A knob under a microscope's stage moves the slide sideways through a shaft, this pinion and a rack. Heights count from the top of the fixed post in which the shaft turns.
- Shaft: 3.95 mm, knurled where it sits in the pinion, ending at 8.1 mm; it must not slip in the pinion.
- Post: 12 mm across with a 4 mm bore. A spring washer at the knob pulls the pinion down on it with 15 N.
- Rack: module 0.5, 20 degrees, from 5.2 to 8.2 mm. Its pitch line lies 4.43 mm from the axis, where its gaps are 0.835 mm wide.
- The 70 mm of travel takes at most 2.5 turns.
- Room: a hole of 11.25 mm, closed at 8.7 mm, which the pinion enters from below.
- Worst load: 20 N along the rack, when a hand pushes the slide holder while the knob is held.
- Yearly number: 2,000.

The rack and the entry hole settle the gear. Eighteen teeth of module 0.5 have a 9 mm pitch circle, so a turn moves the slide 28.3 mm and the travel takes 2.48 turns. The 10 mm tip circle passes the 11.25 mm hole.

The teeth are 0.735 mm thick on the pitch circle, which leaves 0.1 mm in the rack's gaps. The rack sits 0.07 mm deeper than nominal, and this takes up 2 x 0.07 x tan 20° = 0.05 mm, half of the play.

A 7 mm hub, 5.4 mm long, stands on the post and lifts the teeth to the rack. It is thinner than the 7.75 mm root circle, so the hob runs out over it. The teeth are 2.7 mm wide and stay within the rack's height.

I turn the blank from stainless 303, ream it and hob it. The 3.92 mm bore is a press fit on the shaft's knurl over the full 8.1 mm; it must carry 20 x 4.5 = 90 N mm. The knurl's crests bite and give way; on a plain shaft, 0.03 mm of interference would strain the hub past yield.

CAD program (build123d, mm):

```python
"""X pinion. The post's top, from which the brief counts heights, lies at z = 141.3."""

from math import acos, cos, degrees, pi, radians, sin, tan
from build123d import *

CUT = Mode.SUBTRACT
UP = (0, 0, 1)
PLAY = 0.05
PRESS = 0.03
MODULE = 0.5
BACKLASH = 0.05
STAGE_Z = 135
X_TEETH = 18
BAR_Z = (146.5, 149.5)


def polar(r, angle, *z):
    return (r * cos(radians(angle)), r * sin(radians(angle)), *z)


def rod(d, length, start=(0, 0, 0), way=UP, draft=0):
    """A round bar or hole from start along way; with draft it widens as it goes."""
    plane = Plane(origin=start, z_dir=way)
    return Solid.make_cone(d / 2, d / 2 + length * tan(radians(draft)), length, plane) if draft else Solid.make_cylinder(d / 2, length, plane)


def gear(teeth, z0, z1, module=MODULE, helix=0):
    """Involute teeth, 20 degrees; at mid width one tooth points along +x."""
    r = module * teeth / 2
    base, root, tip = r * cos(radians(20)), r - 1.25 * module, r + module
    involute = lambda q: degrees(tan(acos(min(base / q, 1))) - acos(min(base / q, 1)))
    half = lambda q: degrees((pi * module - BACKLASH * module / MODULE * 2) / 4 / r) + involute(r) - involute(q)
    twist, low, edges = degrees((z1 - z0) * tan(radians(helix)) / r), max(base, root), []
    for k in range(teeth):
        mid = 360 * k / teeth - twist / 2
        rise, fall = ([polar(q, mid + s * half(q), z0) for q in (low, (low + tip) / 2, tip)] for s in (-1, 1))
        gap = [fall[0], *([polar(root, mid + half(low), z0), polar(root, mid + 360 / teeth - half(low), z0)] if root < low else []), polar(low, mid + 360 / teeth - half(low), z0)]
        edges += [Edge.make_three_point_arc(*rise), Edge.make_line(rise[2], fall[2]), Edge.make_three_point_arc(*fall[::-1]), *map(Edge.make_line, gap, gap[1:])]
    face = Face(Wire(edges))
    return Solid.extrude_linear_with_rotation(face, (0, 0, z0), (0, 0, z1 - z0), twist) if helix else Solid.extrude(face, (0, 0, z1 - z0))


POST_TOP = STAGE_Z + 6.3
X_PINION_SPAN = (BAR_Z[0] + 0.2, BAR_Z[1] - 0.1)
teeth = True

a, b = X_PINION_SPAN
with BuildPart() as part:
    add(rod(7, a - POST_TOP, (0, 0, POST_TOP)))
    add(gear(X_TEETH, a, b) if teeth else rod(MODULE * (X_TEETH + 2), b - a, (0, 0, a)))
    add(rod(4 - PLAY - PRESS, b - POST_TOP, (0, 0, POST_TOP)), mode=CUT)

result = part.part
```
